Live heater terminals stick out of a diffusion pump's barrel and need an enclosure. Heights are from the barrel's lower end, distances from its axis.

- Barrel: 120.65 mm outside, with a notch 46 mm wide from the lower end up to 44 mm.
- Terminals: two, 68 mm out, 15 mm either side of centre, at 35 mm height.
- Floor: a removable cover's tongue, 45.2 mm wide, top face at 16.84 mm, reaching 105 mm out. Its tip needs a stop above it.
- A pipe passes overhead, underside at 81 mm.
- Leads: two leave outward; an earth lead and a thermostat cable leave to the back. Each has an M8 x 1 gland, 11 mm across flats.
- Room for an M4 earth stud.
- The heater beside it reaches 320 °C.
- 200 a year.

With the barrel as one wall and the cover as floor, only a roof, an end and two sides are needed. One laser-cut blank of 1.21 mm 304 sheet gives all three folds, and the steel stands the heat without paint.

The box is 50 mm wide outside. Its 47.6 mm inside spans the notch and clears the tongue. The roof is at 52 mm, well under the pipe, and the end wall stands 105 mm out. For welding, the roof's edge follows the barrel's curve; the side edges are cut straight and square, and touch the barrel along their inner corners, which leaves a 0.5 mm gap outside for the weld to fill.

The end wall stops at 16.84 mm, so the tongue's tip bears against it. The sides run on down to 15 mm and cover the tongue's edges.

Gland holes are 8.4 mm: two in the end wall, 26 mm apart, and two in the back wall, 17 mm apart, which leaves room between 11 mm hexagons. Inside bend radii equal the sheet thickness, and small corner reliefs let the three folds close without tearing.

The model, in build123d:

```python
"""Terminal box."""

from math import sqrt
from build123d import *

HEIGHT = 280
BARREL_D = 120.65
BARREL_R = BARREL_D / 2
BOILER_Z = 46
HEATER_H = 12
CLAMP_T = 4.76
CLAMP_Z = BOILER_Z - HEATER_H - CLAMP_T
NUT_M8 = (8, 13, 6.8)
THIN_NUT_M8 = (8, 13, 4)
WASHER_M8 = (8.4, 16, 1.6)
CLAMP_NUT_Z = CLAMP_Z - WASHER_M8[2] - NUT_M8[2]
COVER_TOP = CLAMP_NUT_Z - THIN_NUT_M8[2]
SHEET = 1.21
BOX_W, BOX_END, BOX_BOTTOM, BOX_TOP, BOX_GAP = 50, 105, 15, 52, 0.4
BOX_ROOT = sqrt(BARREL_R ** 2 - (BOX_W / 2 - SHEET) ** 2)
END_WALL_Z = COVER_TOP  # the tip of the cover's tongue bears on the end wall
LEAD_Y = 13
LEAD_Z = 34
EARTH_GLAND_X, CABLE_GLAND_X, BACK_GLAND_Z = 95, 78, 24  # earth lead and thermostat cable pass the back wall
GLAND_HOLE = 8.4


def radial(radius, angle, z, x=0):
    """A plane on an upright cylinder: z outward, x round it, y up."""
    out = Vector(1, 0, 0).rotate(Axis.Z, angle)
    return Plane(Vector(x, 0, z) + out * radius, x_dir=out.rotate(Axis.Z, 90), z_dir=out)


GLANDS = [Plane((BOX_END - SHEET, y, LEAD_Z), z_dir=(1, 0, 0)) for y in (-LEAD_Y, LEAD_Y)]
GLANDS += [radial(-BOX_W / 2, -90, BACK_GLAND_Z, x) for x in (EARTH_GLAND_X, CABLE_GLAND_X)]

corner = (Align.MAX, Align.CENTER, Align.MAX)
with BuildPart() as box:
    for inset, mode in ((0, Mode.ADD), (SHEET, Mode.SUBTRACT)):
        with BuildPart(mode=mode) as hood:
            with Locations((BOX_END - inset, 0, BOX_TOP - inset)):
                Box(BOX_END - BOX_ROOT, BOX_W - 2 * inset, BOX_TOP - BOX_BOTTOM, align=corner)
            fillet(hood.edges().group_by(Axis.Z)[-1].sort_by(Axis.X)[1:], 2 * SHEET - inset)
    with Locations((BOX_END, 0, BOX_TOP)):
        with GridLocations(0, BOX_W - 2 * SHEET, 1, 2):  # corner reliefs
            Box(2 * SHEET, 2 * SHEET, 3 * SHEET, align=corner, mode=Mode.SUBTRACT)
        with GridLocations(0, BOX_W - 2 * SHEET - BOX_GAP, 1, 2):  # gaps beside the end wall
            Box(2 * SHEET, BOX_GAP, BOX_TOP, align=corner, mode=Mode.SUBTRACT)
    with Locations((BOX_END, 0, END_WALL_Z)):
        Box(2 * SHEET, BOX_W - 2 * SHEET, END_WALL_Z, align=corner, mode=Mode.SUBTRACT)
    Cylinder(BARREL_R, HEIGHT, mode=Mode.SUBTRACT)
    with Locations(*GLANDS):
        Hole(GLAND_HOLE / 2, 2 * SHEET)

result = box.part
```
